Needed 300 times a year, this body swings ±130° in a robot's fork, whose floor is 112 mm from the swing axis, and houses the motor that turns the tool. With the tool pointing down and the crossing of swing and tool axes as zero, it meets a reducer flange 45 mm to the left (Ø110, Ø90 pilot 4 high, twelve M4 on Ø102), a 25 × 37 × 7 bearing 45 mm to the right, through which two 5 mm leads enter, and a motor carrier 98 mm below (Ø94, Ø70 spigot 9 long, six M4 on Ø82). The 40 mm square motor ends 15 mm above zero with its plugs facing back, under a 68 × 64 mm lid centred 11 up and 58 back (M3 on 58 × 54); an M4 cable clip sits 17 left, 39 back and 22 up. Two notches 3 mm wide, at the back edge of the right face and at the front edge of the motor carrier's face, show the zero of swing and tool against notches in the fork and the tool flange. Swing torque peaks at 98 N m; there is dust and some splashing.

The motor fills the middle and the leads must reach its plugs, so the part is a thin shell round a room. That shape suits a cored casting in A356, with walls of about 5 mm, and it keeps weight off the end of the arm.

Below the swing axis the body is round, R56. Its rounded edge and the draft leave a left face of Ø108, so the Ø110 flange stands 0.8 mm proud all round; the face still surrounds the twelve threads, by 1.2 mm. Above it is squared off to clear the motor's end and the bend of the leads. Its upper corners sweep about 75 mm, well inside the fork's 112.

The left face takes the whole drive torque: 98 N m at 51 mm radius over twelve screws is 160 N each, which the clamped joint carries by friction. The pilot recess centres it. On the right, a boss inside the wall backs the bearing seat, which is bored 0.02 mm tight because the outer ring turns with the body.

A 52 × 46 mm opening at the back lets a hand tool reach the plugs, and a post inside carries the cable clip.

CAD program (CadQuery, mm):

```python
"""Wrist body. J5 is the swing axis and J6 the tool's; they cross at zero. The tool lies toward -z, the back is +y and the left -x."""

import math
import cadquery as cq

DRAFT = 1  # degrees at least, on all castings
STOCK = 3  # on cast faces that are machined
LEAD = 0.8  # lead-in of seats
TIGHT = 0.02  # interference of the bearing ring that turns under its load; the bearing has C3 clearance
PITCH = {3: 0.5, 4: 0.7, 5: 0.8, 6: 1, 8: 1.25, 10: 1.5, 12: 1.75}
NOTCH_W, NOTCH_L, NOTCH_DEPTH = 3, 16, 1.5  # zero notches: at home the two of an axis are in line
WAVE_RECESS = 4
WAVE_PCD = 102
WAVE_COUNT = 12
WAVE_PILOT = 90
J5_BEARING = (25, 37, 7)
BODY_W, BODY_R, BODY_TOP, BODY_CORNER, BODY_WALL = 90, 56, 62, 22, 5
NECK_W, NECK_TOP, RING_D, RING_TOP, RING_Z, THROAT_D = 84, -36, 104, -83, -98, 70
BODY_EDGE, NECK_BORE = 4, 76
WRIST_LID_Y, WRIST_LID_Z, WRIST_LID_SIZE, WRIST_LID_HOLES, WRIST_OPENING = 58, 11, (68, 64, 2), (58, 54), (52, 46, 8)  # at the back, over the J6 motor's plugs
WRIST_CLIP_AT, WRIST_POST_W = (-4, 39, 22), 12  # holds the J6 leads just above the plugs
WRIST_CLIP_HX = 13
ADAPTER_SPIGOT = 9
ADAPTER_PCD = 82
X, Y, Z = cq.Vector(1, 0, 0), cq.Vector(0, 1, 0), cq.Vector(0, 0, 1)


def polar(r, angle):
    return r * math.cos(math.radians(angle)), r * math.sin(math.radians(angle))


def ring(pcd, count, first=0):
    return [polar(pcd / 2, first + 360 * k / count) for k in range(count)]


def corners(w, h):
    return [(i * w / 2, j * h / 2) for i in (-1, 1) for j in (-1, 1)]


def oval(z, w, h, fullness):
    """A circle at a fullness of 2 and squarer above. Its halves lean in from the part's y, the parting."""
    swell, lean = lambda v: math.copysign(abs(v) ** (2 / fullness), v), math.tan(math.radians(1.5 * DRAFT)) * h / 2
    fine = [cq.Vector((w / 2 - lean * swell(s)) * swell(c), h / 2 * swell(s), 0) for c, s in ring(2, 720)[1:360]]
    fine = [cq.Vector(w / 2, 0, 0), *fine, cq.Vector(-w / 2, 0, 0)]
    run = [0]
    for a, b in zip(fine, fine[1:]):
        run.append(run[-1] + (b - a).Length)
    half = [fine[0]]
    for k in range(1, 16):
        s = run[-1] * k / 16
        i = sum(d <= s for d in run) - 1
        half.append(fine[i] + (fine[i + 1] - fine[i]) * ((s - run[i]) / (run[i + 1] - run[i])))
    half.append(fine[-1])
    return (
        cq.Workplane(cq.Plane((0, 0, z), Y, Z))
        .spline(half, tangents=[(-lean, h / 2), (-lean, -h / 2)])
        .spline([p * -1 for p in half], tangents=[(lean, -h / 2), (lean, h / 2)])
        .wire()
        .val()
    )


def drafted(shape, half):
    """An outline on the parting plane x = 0, drawn out to both sides with the castings' draft."""
    return shape.extrude(half, taper=DRAFT).mirror("YZ", union=True)


def rod(plane, d, low, high):
    return cq.Workplane(plane).workplane(offset=low).circle(d / 2).extrude(high - low)


def spun(face, points, profile):
    """Bodies of revolution square to the face, from (radius, height) corners."""
    tool = cq.Workplane("XZ").polyline(profile).close().revolve(360, (0, 0, 0), (0, 1, 0)).val()
    return cq.Workplane(face).pushPoints(points).eachpoint(lambda at: tool.moved(at), useLocalCoordinates=True)


MIDDLE = [(0, 0)]


def tap_drill(d, depth):
    """Diameter and depth of the hole under a thread."""
    pitch = PITCH[d]
    return round(d - pitch + 0.001, 1), depth + math.ceil(2 * pitch + 0.5)


def tapped(face, points, d, depth):
    core, deep = tap_drill(d, depth)
    return spun(face, points, [
        (0, 0), (d / 2, 0), (d / 2, -depth), (core / 2, -depth), (core / 2, -deep), (0, -deep - 0.18 * core)])


def seat(face, d, depth):
    r = d / 2
    return spun(face, MIDDLE, [(0, 0), (r + LEAD, 0), (r, -LEAD), (r, -depth), (0, -depth)])


def round_face(face, d, over):
    return cq.Workplane(face).circle(d / 2).extrude(over)


def zero_notch(at, normal):
    """A short milled slot in the surface at this point."""
    return (
        cq.Workplane(cq.Plane(at, Y, normal))
        .workplane(offset=-NOTCH_DEPTH)
        .slot2D(NOTCH_L, NOTCH_W)
        .extrude(NOTCH_DEPTH + 1)
    )


def body_side(x, inset=0):
    """Round under J5, and square over it, where the J6 motor ends."""
    r, top, corner = BODY_R - inset, BODY_TOP - inset, BODY_CORNER - inset
    return (
        cq.Workplane("YZ", origin=(x, 0, 0))
        .moveTo(-r, 0)
        .threePointArc((0, -r), (r, 0))
        .lineTo(r, top - corner)
        .tangentArcPoint((r - corner, top), relative=False)
        .lineTo(corner - r, top)
        .tangentArcPoint((-r, top - corner), relative=False)
        .close()
    )


def wrist_blank():
    """Barrel, neck and ring, parted at x = 0."""
    half = BODY_W / 2
    body = drafted(body_side(0, -0.8), half - 0.5).faces("<X or >X").edges().fillet(BODY_EDGE)
    body = body.union(drafted(cq.Workplane("YZ").circle(BODY_R - 1), half + 2))

    lid_x, lid_z = WRIST_LID_SIZE[0] / 2, WRIST_LID_SIZE[1] / 2 + 1
    lid_y = WRIST_LID_Y + STOCK
    pad = cq.Workplane("YZ").center(lid_y / 2, WRIST_LID_Z).rect(lid_y, 2 * lid_z)
    body = body.union(drafted(pad, lid_x))  # the lid's pad

    neck = cq.Solid.makeLoft([
        oval(-24, NECK_W, BODY_W - 3, 7),
        oval(NECK_TOP, NECK_W, BODY_W - 3, 7),
        oval(RING_TOP - 3, BODY_W - 2, BODY_W - 2, 2)], True)  # no blend at the barrel
    body = body.union(cq.Workplane(obj=neck))

    low, high = RING_Z - STOCK - 1, RING_TOP + 0.5
    slab = cq.Workplane("YZ").center(0, (low + high) / 2).rect(2 * RING_D, high - low)
    flange = rod("XY", RING_D, RING_Z - 10, RING_TOP + 5).intersect(drafted(slab, RING_D / 2 + 2))
    return body.union(flange)


def wrist_core():
    """The J6 motor's room."""
    room = body_side(-30, BODY_WALL).extrude(30 + BODY_W / 2 - BODY_WALL).faces("<X or >X").edges().fillet(4)

    # the bearing's boss
    boss = (
        cq.Workplane("XY")
        .polyline([(35, 0), (BODY_W / 2, 0), (BODY_W / 2, J5_BEARING[1] / 2 + 9), (35, J5_BEARING[1] / 2 + 5)])
        .close()
        .revolve(360, (0, 0, 0), (1, 0, 0))
        .faces("<X")
        .edges()
        .fillet(2)
    )
    room = room.cut(boss)
    room = room.union(rod("YZ", 86, -35, 0))
    room = room.union(rod("XY", THROAT_D - 2 * STOCK, RING_Z - 40, -20))

    # the neck's room, clear of the J5 flange's threads
    neck = (
        cq.Workplane("XZ")
        .polyline([
            (0, RING_TOP + 1), (THROAT_D / 2 - STOCK - 1, RING_TOP + 1),
            (NECK_BORE / 2, RING_TOP + 5), (NECK_BORE / 2, -28), (0, -28)])
        .close()
        .revolve(360, (0, 0, 0), (0, 1, 0))
        .edges("%CIRCLE")
        .filter(lambda e: abs(e.Center().z - (RING_TOP + 5)) < 0.1)
        .fillet(4)
    )
    room = room.union(neck.cut(rod("YZ", 2 * BODY_R + 4, -BODY_W, -30)))

    x, y, z = WRIST_CLIP_AT
    left, right = -BODY_W / 2, x - WRIST_CLIP_HX + WRIST_POST_W / 2
    post = (
        cq.Workplane("XZ", origin=((left + right) / 2, y + STOCK - 1, z))
        .rect(right - left, WRIST_POST_W)
        .extrude(17)
        .edges("|Y")
        .fillet(4)
    )
    room = room.cut(post)  # for the clip

    w, h, r = WRIST_OPENING
    opening = (
        cq.Workplane("XZ", origin=(0, WRIST_LID_Y - 12, WRIST_LID_Z))
        .rect(w, h)
        .extrude(-45)
        .edges("|Y")
        .fillet(r)
    )
    room = room.union(opening)
    room = room.union(rod("YZ", 40, -BODY_W / 2 - 30, 0))
    return room.union(rod("YZ", 31, 0, BODY_W / 2 + 30))


WAVE_POINTS = ring(WAVE_PCD, WAVE_COUNT, 15)
BODY_LEFT = cq.Plane((-BODY_W / 2, 0, 0), Y, X * -1)
BODY_RIGHT = cq.Plane((BODY_W / 2, 0, 0), Y, X)
RING_FACE = cq.Plane((0, 0, RING_Z), X, Z * -1)
LID_FACE = cq.Plane((0, WRIST_LID_Y, WRIST_LID_Z), X, Y)
CLIP_FACE = cq.Plane((WRIST_CLIP_AT[0] - WRIST_CLIP_HX, WRIST_CLIP_AT[1], WRIST_CLIP_AT[2]), X * -1, Y)

BODY_CUTS = [
    round_face(BODY_LEFT, 2 * BODY_R + 2, STOCK + 1),
    seat(BODY_LEFT, WAVE_PILOT, WAVE_RECESS + 0.5),  # J5 pilot recess
    round_face(BODY_RIGHT, 2 * BODY_R + 2, STOCK + 1),
    seat(BODY_RIGHT, J5_BEARING[1] - TIGHT, J5_BEARING[2]),  # bearing seat
    round_face(RING_FACE, RING_D + 6, STOCK + 2),
    seat(RING_FACE, THROAT_D, ADAPTER_SPIGOT + 1),  # motor flange seat
    zero_notch((BODY_W / 2, BODY_R - NOTCH_L / 4, 0), X),  # J5
    zero_notch((0, 4 - RING_D / 2 - NOTCH_L / 2, RING_Z), Z * -1),  # J6
    cq.Workplane(LID_FACE).rect(WRIST_LID_SIZE[0] + 8, WRIST_LID_SIZE[1] + 8).extrude(STOCK + 1),  # lid seat
    tapped(BODY_LEFT, WAVE_POINTS, 4, 10),  # J5 flange threads
    tapped(RING_FACE, ring(ADAPTER_PCD, 6), 4, 9),  # motor flange threads
    tapped(LID_FACE, corners(*WRIST_LID_HOLES), 3, 6),  # lid threads
    round_face(CLIP_FACE, 16, STOCK),
    tapped(CLIP_FACE, MIDDLE, 4, 9),  # clip thread
]

body = wrist_blank().cut(wrist_core())
for tool in BODY_CUTS:
    body = body.cut(tool)

result = body
```
